- Holds 450 mL of solvent and drips it into a flask below, read to 5 mL. Vacuum or 80 mbar over.
- Datum: mouth of the flask's 24/40 socket (24 mm wide, 1:10, 40 mm deep). Drops must fall clear of the socket; gas from the flask must rise through the same joint.
- A separate gas tube, 8 mm with 5.4 mm bore, is fused on at two points: 36.5 mm from the axis and 300 mm up, level; and 22 mm from the axis and 33 mm up, rising outward at 32°.
- A PTFE plug lies across the outlet: taper 1:5, 18.2 mm at the big end of a 29 mm seat, 4 mm cross bore. A 17 mm washer presses on the barrel's face at the small end.
- The top takes a 24/40 stopper, and stays within 460 mm of the datum.
- 2,000 a year.

Height and scale pull against each other. A body 68 mm across with a 2 mm wall spaces 5 mL marks 1.55 mm apart and ends at 370 mm. The 500 mL mark is near 254 mm, about 43 mm below the gas port.

Gas and liquid share the joint, so a 7 mm drip tube runs down inside the hollow cone and is ring-sealed above the lower gas port. Its bevelled tip ends about 11 mm below the cone, so drops fall free.

The plug's barrel has a 2.4 mm wall, thicker beads at both ends and 0.5 mm lead-ins. Its ports match the 4 mm bore.

Borosilicate tube is worked on a lathe, which suits a round body without a mould of its own. Barrel and stubs are fused on with 2 mm blends. All is annealed before the cone, top socket and barrel are ground, and the barrel is polished to seal on PTFE. The marks are enamel lines 0.04 mm thick, because a cut in the glass would start a crack.

The part in CadQuery (millimetres):

```python
"""Funnel."""

from math import degrees, pi, radians, tan
import cadquery as cq

JOINT_D, JOINT_L, JOINT_TAPER = 24, 40, 1 / 10
JOINT_R = JOINT_D / 2
TIP_R = JOINT_R - JOINT_L * JOINT_TAPER / 2
SOCKET_TOP_D, SOCKET_FOOT_D, BEAD_D, BEAD_H, LEAD_IN = 28.5, 26.5, 32.5, 4.5, 0.5
SHANK_R, WALL = 10, 2  # the tube above the cone, and the funnel's wall
FUNNEL_R, FUNNEL_TOP = 34, 370
FLOOR_Z, SHOULDER_Z, DOME_SLOPE, DOME_R = 102, 315.5, 27, 20
STEM_R, RING_SEAL_Z, COCK_Z, SEAL_BLEND = 6.75, 34.5, 58.5, 2
DRIP_D, DRIP_BORE, DRIP_TIP, DRIP_BEVEL = 7, 4.6, -51, 30
CAPACITY, TICK_ML, TICK_W, ENAMEL = 500, 5, 0.4, 0.04
TICK_LONG, TICK_MID, TICK_SHORT = 25, 17, 11
ARM_D = 8
ARM_WALL = 1.3
ARM_SLOPE = 32
ARM_TOP_Z, ARM_LOW_Z = 300, 19.5  # where its two ends aim at the funnel's axis
TOP_SEAM, LOW_SEAM = 36.5, 26  # from there to where it is fused on
COCK_BORE, PLUG_D, PLUG_TAPER, BARREL_L = 4, 18.2, 1 / 5, 29
BARREL_END = BARREL_L / 2
BARREL_WALL, BARREL_BEAD = 2.4, 0.8
BARREL = cq.Location((0, 0, COCK_Z), (90, 0, 0))
TOP_PORT = cq.Location((0, 0, ARM_TOP_Z), (0, 90, 0))
LOW_PORT = cq.Location((0, 0, ARM_LOW_Z), (0, 90 - ARM_SLOPE, 0))


def section(profile):
    """Half a section through corners (r, z). (r, z, R) is rounded."""
    sketch = cq.Sketch().polygon([corner[:2] for corner in profile + profile[:1]])
    for corner in profile:
        if any(corner[2:3]):
            nearest = cq.selectors.NearestToPointSelector((corner[0], corner[1], 0))
            sketch = sketch.vertices(nearest).fillet(corner[2]).reset()
    return sketch


def turned(profile, place=cq.Location()):
    """The solid of a profile about the z axis of place."""
    solid = cq.Workplane("YZ").placeSketch(section(profile)).revolve(360, (0, 0, 0), (0, 1, 0))
    return solid.val().moved(place)


def seams(body, place):
    """The edges where the tube at place meets the vessel."""
    height = place.toTuple()[0][2]
    return body.edges("%BSPLINE").filter(lambda edge: abs(edge.Center().z - height) < 15)


def joint_r(depth):
    return JOINT_R - depth * JOINT_TAPER / 2


def socket_outside(mouth):
    """The beaded rim of an NS 24/40 socket."""
    return [(SOCKET_TOP_D / 2, mouth - BEAD_H - 0.8, 1.5), (BEAD_D / 2, mouth - BEAD_H + 1, 1.5), (BEAD_D / 2, mouth, 2), (0, mouth)]


def socket_inside(mouth, stock=0):
    """NS 24/40 bore, which opens out below, so that a longer cone passes; stock is what the grinding takes."""
    return [(TIP_R - stock, mouth - JOINT_L), (joint_r(LEAD_IN) - stock, mouth - LEAD_IN - stock), (JOINT_R + LEAD_IN, mouth), (0, mouth)]


def cone_outside(stock=0):
    """NS 24/40 cone, wide at z = 0, with the shoulder that a clip grips."""
    return [(TIP_R + stock, -JOINT_L), (JOINT_R + stock, 0), (SHANK_R, 1.5, 2)]


CONE_INSIDE = [(SHANK_R - WALL, -JOINT_L), (JOINT_R - WALL - 0.4, -4, 6), (SHANK_R - WALL, -0.5, 3)]


def plug_r(z):
    return PLUG_D / 2 - (BARREL_END - z) * PLUG_TAPER / 2


def funnel_profiles(stock=0):
    """Outside, the liquid's way from the drip tip to the top socket, and the gas's way round the drip tube."""
    neck, drip, bore, port = SOCKET_FOOT_D / 2, DRIP_D / 2, DRIP_BORE / 2, COCK_BORE / 2
    slope, inset = tan(radians(DOME_SLOPE)), WALL * tan(radians(45 - DOME_SLOPE / 2))
    outlet, throat = FLOOR_Z - (FUNNEL_R - STEM_R) * slope, SHOULDER_Z + (FUNNEL_R - neck) * slope
    outside = [(0, DRIP_TIP), (drip, DRIP_TIP), (drip, -JOINT_L), *cone_outside(stock), (SHANK_R, RING_SEAL_Z - 1, 5), (STEM_R, RING_SEAL_Z + 6, 5),
               (STEM_R, outlet, 4), (FUNNEL_R, FLOOR_Z, DOME_R), (FUNNEL_R, SHOULDER_Z, DOME_R), (neck, throat, 3), *socket_outside(FUNNEL_TOP)]
    liquid = [(0, DRIP_TIP), (bore, DRIP_TIP), (bore, RING_SEAL_Z - 3.5, 3), (STEM_R - 0.5, RING_SEAL_Z + 0.5, 2), (port, COCK_Z - 12, 6),
              (port, COCK_Z + 9, 6), (STEM_R - WALL, outlet - 6, 6), (STEM_R - WALL, outlet + inset, 4 + WALL),
              (FUNNEL_R - WALL, FLOOR_Z + inset, DOME_R - WALL), (FUNNEL_R - WALL, SHOULDER_Z - inset, DOME_R - WALL),
              (neck - WALL, throat - inset, 3 + WALL), (neck - WALL, FUNNEL_TOP - JOINT_L - 1.5), *socket_inside(FUNNEL_TOP, stock)]
    gas = [(drip, -JOINT_L), *CONE_INSIDE, (SHANK_R - WALL, RING_SEAL_Z, 1.2), (drip, RING_SEAL_Z - 4.5, 3)]
    return outside, liquid, gas


def barrel_profiles(stock=0):
    """The stopcock's barrel: a polished bore with a lead-in at each mouth."""
    def wall(z, bead=0):
        return plug_r(z) + BARREL_WALL + bead, z

    end, land = BARREL_END, BARREL_END - LEAD_IN - stock
    return ([(0, -end), (*wall(-end, BARREL_BEAD), 1.2), (*wall(3 - end, BARREL_BEAD), 1.5), (*wall(4.5 - end), 1.5),
             (*wall(end - 4.5), 1.5), (*wall(end - 3, BARREL_BEAD), 1.5), (*wall(end, BARREL_BEAD), 1.2), (0, end)],
            [(0, -end), (plug_r(-end) + LEAD_IN, -end), (plug_r(-land) - stock, -land), (plug_r(land) - stock, land), (plug_r(end) + LEAD_IN, end), (0, end)])


def port_profiles():
    """The two stubs that take the arm: place, outside and inside. The lower one flares toward the cone."""
    r, bore, top, low = ARM_D / 2, ARM_D / 2 - ARM_WALL, FUNNEL_R - 4, 7
    return [(TOP_PORT, [(0, top), (r, top), (r, TOP_SEAM), (0, TOP_SEAM)], [(0, top), (bore, top), (bore, TOP_SEAM), (0, TOP_SEAM)]),
            (LOW_PORT, [(0, low), (r + 1, low), (r, LOW_SEAM), (0, LOW_SEAM)], [(0, low), (bore + 0.8, low), (bore, LOW_SEAM), (0, LOW_SEAM)])]


def wall_points(profile):
    """Points up the wall of a profile, above the stopcock."""
    edges = [edge for edge in section(profile).edges().vals() if edge.Center().x > 1e-6]
    points = [edge.positionAt(k / 200) for edge in edges for k in range(201)]
    return sorted((p for p in points if p.y > COCK_Z + plug_r(0)), key=lambda p: p.y)


def scale_marks():
    """Millilitres and height of each tick, from the volume above the shut plug."""
    wall, marks, held = wall_points(funnel_profiles()[1]), [], 0
    for low, high in zip(wall, wall[1:]):
        area = pi * ((low.x + high.x) / 2) ** 2 / 1000
        held += area * (high.y - low.y)
        while (ml := TICK_ML * (len(marks) + 1)) <= min(held, CAPACITY):
            marks.append((ml, high.y - (held - ml) / area))
    return marks


def scale_ticks():
    """Lines of fired enamel on the unbroken wall; a line cut into the glass would start a crack."""
    wall, ticks = wall_points(funnel_profiles()[0]), []
    for ml, z in scale_marks()[2:]:  # from 15 mL up, at their true volumes, so wider apart in the dome
        r = min(wall, key=lambda p: abs(p.y - z)).x
        arc = degrees((TICK_LONG if ml % 50 == 0 else TICK_MID if ml % 25 == 0 else TICK_SHORT) / r)
        line = cq.Workplane("XZ").moveTo(r + ENAMEL - 0.5, z).rect(1, TICK_W)
        tick = line.revolve(arc, (0, 0, 0), (0, 1, 0)).rotate((0, 0, 0), (0, 0, 1), -90 - arc / 2)
        ticks.extend(tick.solids().vals())
    return cq.Compound.makeCompound(ticks)


outside, liquid, gas = funnel_profiles()
branches = [(BARREL, *barrel_profiles()), *port_profiles()]

funnel = cq.Workplane(obj=turned(outside, cq.Location((0, 0, 0), (0, 0, 180))))
for place, tube, _ in branches:
    funnel = funnel.union(turned(tube, place))
    funnel = seams(funnel, place).fillet(SEAL_BLEND)
funnel = funnel.cut(turned(liquid)).cut(turned(gas))
for place, _, bore in branches:
    funnel = funnel.cut(turned(bore, place))

bevel = cq.Plane(cq.Location((-DRIP_D / 2, 0, DRIP_TIP + 0.2), (0, -DRIP_BEVEL, 0)))
funnel = funnel.cut(cq.Workplane(bevel).rect(40, 40).extrude(-20))
funnel = funnel.union(scale_ticks())

result = funnel
```
